Behind a robot arm's foot, five connectors stand on the tail of a 25 mm thick plate. They need protection from knocks and dust, removable with a few screws. Zero is the middle of the tail's rear edge, at the plate's top; x runs forward.

The tail is 215.5 mm wide. It has M5 threads in both side edges at x = 26 and 82, 11 mm below the top. The plugs and their leads lie between x = 15 and 100 and rise 45 mm. The leads enter the foot at x = 116 through a rubber seal, 30.4 mm across, centred 18 mm up. The arm sweeps past 78 mm above the plate, and a finger needs 25 mm under it. The cabinet's roof is 3 mm below the plate. 200 a year, to match the black plate.

Height is squeezed from both sides: leads up to 45 mm, and a ceiling of 78 − 25 = 53 mm. The top lies at 52 mm, which leaves 50 mm inside.

A box folded from one 2 mm DC01 blank suits 200 a year without tooling, and is powder coated black. It is 114 × 220 mm outside. That gives 216 mm inside, which is 0.25 mm a side over the tail, and 1 mm behind it. The coats on wall and plate, about 0.08 mm each, leave 0.09 mm a side, so the inside is folded to 216 mm +0.5/0 for the cover to drop on.

Three walls are 74 mm deep and reach down past the plate's top, so dust and splashes meet an overlap, and four screws go in from the sides. They stop 3 mm above the plate's underside, clear of the roof. The front wall is only 51 mm deep, because it ends 1 mm above the plate. It has a notch 32 mm wide, open at the bottom, so the cover lifts off over the leads and their seal without unplugging anything.

Folding alone would let dust in at the top's four corners: where the bends stop, each has a hole of 4 × 4 mm straight down to the inside, and below it a slit of 0.6 mm. All four are filled with black seam sealant, tooled flush, after coating. The sealant ends level with the plate's top, so that none catches on the tail when the cover drops on.

CAD program (CadQuery, mm):

```python
"""Connector cover, drawn lying on its top. The origin is the middle of the top's outside, 54 mm ahead of the tail's rear edge and 52 mm above the plate;
x runs forward and z down. The short front wall ends 1 mm above the plate and is notched for the leads."""

import math
import cadquery as cq

CLEAR = {3: 3.4, 4: 4.5, 5: 5.5, 6: 6.6, 8: 9, 10: 11, 12: 13.5}
SHEET = 2
BEND = 4
CORNER_GAP = 0.4
PLATE_T = 25
COVER_L, COVER_W, COVER_H, COVER_SCREWS, COVER_SCREW_Z = 114, 220, 74, (-28, 28), 11
LOW = (True, True, False)

outer = BEND + SHEET
front = COVER_H - PLATE_T + 2


def channel(plane, width, length):
    """The sheet on z = 0 with a bend up along two opposite edges; width is an outside size."""
    half = width / 2
    flat = half - outer
    s = math.sqrt(0.5)
    return (
        cq.Workplane(plane)
        .moveTo(-half, outer)
        .threePointArc((-flat - outer * s, outer - outer * s), (-flat, 0))
        .lineTo(flat, 0)
        .threePointArc((flat + outer * s, outer - outer * s), (half, outer))
        .lineTo(half - SHEET, outer)
        .threePointArc((flat + BEND * s, outer - BEND * s), (flat, SHEET))
        .lineTo(-flat, SHEET)
        .threePointArc((-flat - BEND * s, outer - BEND * s), (-half + SHEET, outer))
        .close()
        .extrude(length / 2, both=True)
    )


def wall(x, y, length, width, leg):
    """The straight part of a flange, from the end of its bend up to z = leg."""
    return cq.Workplane("XY", origin=(x, y, outer)).box(length, width, leg - outer, centered=LOW)


wall_x, wall_y = (COVER_L - SHEET) / 2, (COVER_W - SHEET) / 2
side_l = COVER_L - 2 * (SHEET + CORNER_GAP)
end_w = COVER_W - 2 * (SHEET + CORNER_GAP)

# sealant, not drawn, fills the corners after coating
cover = (
    channel("XZ", COVER_L, COVER_W - 2 * outer)
    .union(channel("YZ", COVER_W, COVER_L - 2 * outer))
    .union(wall(0, -wall_y, side_l, SHEET, COVER_H))
    .union(wall(wall_x, 0, SHEET, end_w, front))
    .union(wall(0, wall_y, side_l, SHEET, COVER_H))
    .union(wall(-wall_x, 0, SHEET, end_w, COVER_H))
)

screw_holes = (
    cq.Workplane("XZ")
    .pushPoints([(x, COVER_H - COVER_SCREW_Z) for x in COVER_SCREWS])
    .circle(CLEAR[5] / 2)
    .extrude(COVER_W, both=True)
)

notch = (
    cq.Workplane("XY", origin=(wall_x, 0, 18))
    .box(SHEET, 32, front - 18, centered=LOW)
    .edges("|X and <Z")
    .fillet(8)
)

result = cover.cut(screw_holes).cut(notch)
```
